A pump's drive case has a window of 120 × 50 mm, closed by a metal panel of 137 × 57 mm full of connectors. This part keeps splashes out (IP54) between case and panel and round the connectors.

Positions in mm from the panel's middle, seen from the front:
- M3 panel screws: (±64.5, ±23.5).
- Sockets, 14 mm thread with a 17 mm flange behind: (−49.5, 13.5), (−49.5, −9), (−22, 13.5), (6.5, 13.5).
- 3 mm lamps: (−39.5, 21), (−33.5, 21), (−39.5, 0).
- D-sub, shell 25 × 8, at (−10, −10), with M3 posts 33.3 apart.
- Spare 16 mm hole at (39, 5.5), to be kept closed. Round it, on a 20 mm square, four nuts of 6.3 mm diameter stand 1.5 mm off the panel's back.
- Panel and case stand about 0.4 mm apart when screwed down.
- 600 a year, 5–40 °C.

One sheet can seal the window and every connector together. I cut it by laser from 1.5 mm soft closed-cell EPDM sponge, which the screws squeeze to 0.4 mm only near the corners. It has the panel's outline, so it overlaps the window by 3.5 mm along the long sides and 8.5 mm at the ends. Glued to the panel's back, it stays in place when the panel comes off.

The holes differ by what passes through them. Lamps of 3 mm push through 2.8 mm holes and are gripped. Sockets pass 14 mm holes, and their flanges press on the rubber around them. The D-sub's opening is 25.2 × 8.2 mm, close round its shell. The four nuts stand as high as the sheet is thick, so they get 6.5 mm holes. The spare hole gets none, and the sheet itself closes it.

A solid 0.5 mm sheet can't be relied on for IP54 along the middle of the long sides. Squeezing solid EPDM by a fifth takes some 0.8 MPa, or 5.6 N per mm of length on the two 3.5 mm strips. Between screws 129 mm apart, the 1.9 mm aluminium panel already bows 0.1 mm under 0.06 N per mm, so solid rubber there is hardly pressed. Hence the sponge. Screwed down to 0.4 mm at the corners, it pushes back with only about 0.35 N per mm. The panel then bows about 0.55 mm, which leaves the sponge squeezed by about a third in the middle.

The model, in CadQuery, has the sheet before it is squeezed:

```python
"""Panel gasket."""

import cadquery as cq

PANEL = (137, 57)
PANEL_SCREWS = [(x, y) for x in (-64.5, 64.5) for y in (-23.5, 23.5)]
SOCKETS, LAMPS = [(-49.5, 13.5), (-49.5, -9), (-22, 13.5), (6.5, 13.5)], [(-39.5, 21), (-33.5, 21), (-39.5, 0)]
DSUB = (-10, -10)
DSUB_PITCH = 33.3
BLANK = (39, 5.5)
BLANK_PITCH = 20
PANEL_GASKET_T = 1.5  # soft closed-cell sponge, not yet squeezed
BLANK_BOLTS = [(BLANK[0] + i * BLANK_PITCH / 2, BLANK[1] + j * BLANK_PITCH / 2) for i in (-1, 1) for j in (-1, 1)]
DSUB_BOLTS = [(DSUB[0] + i * DSUB_PITCH / 2, DSUB[1]) for i in (-1, 1)]

gasket = cq.Workplane("XY").rect(*PANEL).extrude(PANEL_GASKET_T).edges("|Z").fillet(1.5)
for places, d in ((PANEL_SCREWS, 3.4), (SOCKETS, 14), (LAMPS, 2.8), (DSUB_BOLTS, 3), (BLANK_BOLTS, 6.5)):
    gasket = gasket.cut(cq.Workplane("XY").pushPoints(places).circle(d / 2).extrude(PANEL_GASKET_T))
gasket = gasket.cut(
    cq.Workplane("XY").center(*DSUB).rect(25.2, 8.2).extrude(PANEL_GASKET_T).edges("|Z").fillet(2)
)

result = gasket
```
